This is the arm of a three-arm robot: it joins the centre to a wheel bracket and houses a circuit board. Measure from the robot's centre and the arm's underside.

- Centre: three arms meet at 120 degrees. A Y piece, 12 mm high, lies inside them with bars 6.45 mm wide and 29.5 mm long, and 2.7 mm holes at 5 and 26 mm.
- Bracket: flat against the underside from 108 to 146 mm, tapped M2.5 at 128 and 139.5 mm and M2 at 112 mm.
- Board: 6 mm wide, from 30 to 125 mm, dropped in from above, with M2 screws at 43.5 and 112 mm. A 5.9 x 4.5 mm socket at 36 mm and six wires at 30.5 to 33 mm hang down from it.
- Battery cells wrap round the outside, so keep within 11 x 16 mm.

The wheel pushes up with 7 N, up to 135 mm out, and sideways with 6 N at the floor, 46.5 mm below. Indoors; three a year.

The board drops in from above, so the section has to be an open channel. A 9.5 x 14 x 1.6 mm channel in 6063-T6 leaves 6.3 mm inside for the 6 mm board. It is sawn to 145 mm, 1 mm short of the bracket's end.

The inner end is milled to a 120 degree point, so that three arms close up at the centre. There the inside is opened to 6.5 mm for 30.5 mm, because an extruded width is no fit for the 6.45 mm Y piece.

One window, 10 x 5.6 mm at 35 mm, lets both the socket and the wires through. It is the weakest section. With only the two 1.5 mm walls counted, 7 N x 105 mm on 98 mm³ gives 7.5 MPa.

Twist is the price of the open top: 6 N x 46.5 mm turns the free length by about 1 degree. The other holes are plain clearance holes, 2.7 mm for M2.5 and 2.2 mm for M2.

CAD program (CadQuery, mm):

```python
"""Arm. Channel with a 120 degree point. The origin is under the point."""

import math
import cadquery as cq

WHEEL_AT = 127
M2_CLEAR = 2.2
M25_CLEAR = 2.7
BRACKET_SCREWS = (1, 12.5)  # from the wheel's mid-plane; the inner one lies past the board's end
ARM_L = 145
ARM_W, ARM_H, ARM_WALL = 9.5, 14, 1.6
MITRE = 30
SPIDER_SCREWS = (5, 26)
WINDOW_AT, WINDOW_L, WINDOW_W, WINDOW_R = 35, 10, 5.6, 1.1  # for the pack socket and the bus lead
SPIDER_SEAT_L, SPIDER_SEAT_W = 30.5, 6.5  # milled in the channel, so that the walls share the twist of a knock
BOARD_SCREWS = (43.5, 112)  # the inner one has a nut; the outer one goes into the bracket

setback = ARM_W / 2 * math.tan(math.radians(MITRE))
arm = (
    cq.Workplane("XY")
    .polyline([(0, 0), (setback, -ARM_W / 2), (ARM_L, -ARM_W / 2), (ARM_L, ARM_W / 2), (setback, ARM_W / 2)])
    .close()
    .extrude(ARM_H)
)
channel = (
    cq.Workplane("YZ")
    .center(0, ARM_WALL + ARM_H / 2)
    .rect(ARM_W - 2 * ARM_WALL, ARM_H)
    .extrude(ARM_L)
)
spider_seat = (
    cq.Workplane("XY")
    .workplane(offset=ARM_WALL)
    .slot2D(2 * SPIDER_SEAT_L + SPIDER_SEAT_W, SPIDER_SEAT_W)
    .extrude(ARM_H)
)
m25_holes = (
    cq.Workplane("XY")
    .pushPoints([(x, 0) for x in SPIDER_SCREWS] + [(WHEEL_AT + x, 0) for x in BRACKET_SCREWS])
    .circle(M25_CLEAR / 2)
    .extrude(ARM_WALL)
)
m2_holes = (
    cq.Workplane("XY")
    .pushPoints([(x, 0) for x in BOARD_SCREWS])
    .circle(M2_CLEAR / 2)
    .extrude(ARM_WALL)
)
window = (
    cq.Workplane("XY")
    .center(WINDOW_AT, 0)
    .rect(WINDOW_L, WINDOW_W)
    .extrude(ARM_WALL)
    .edges("|Z")
    .fillet(WINDOW_R)
)

result = arm.cut(channel).cut(spider_seat).cut(m25_holes).cut(m2_holes).cut(window)
```
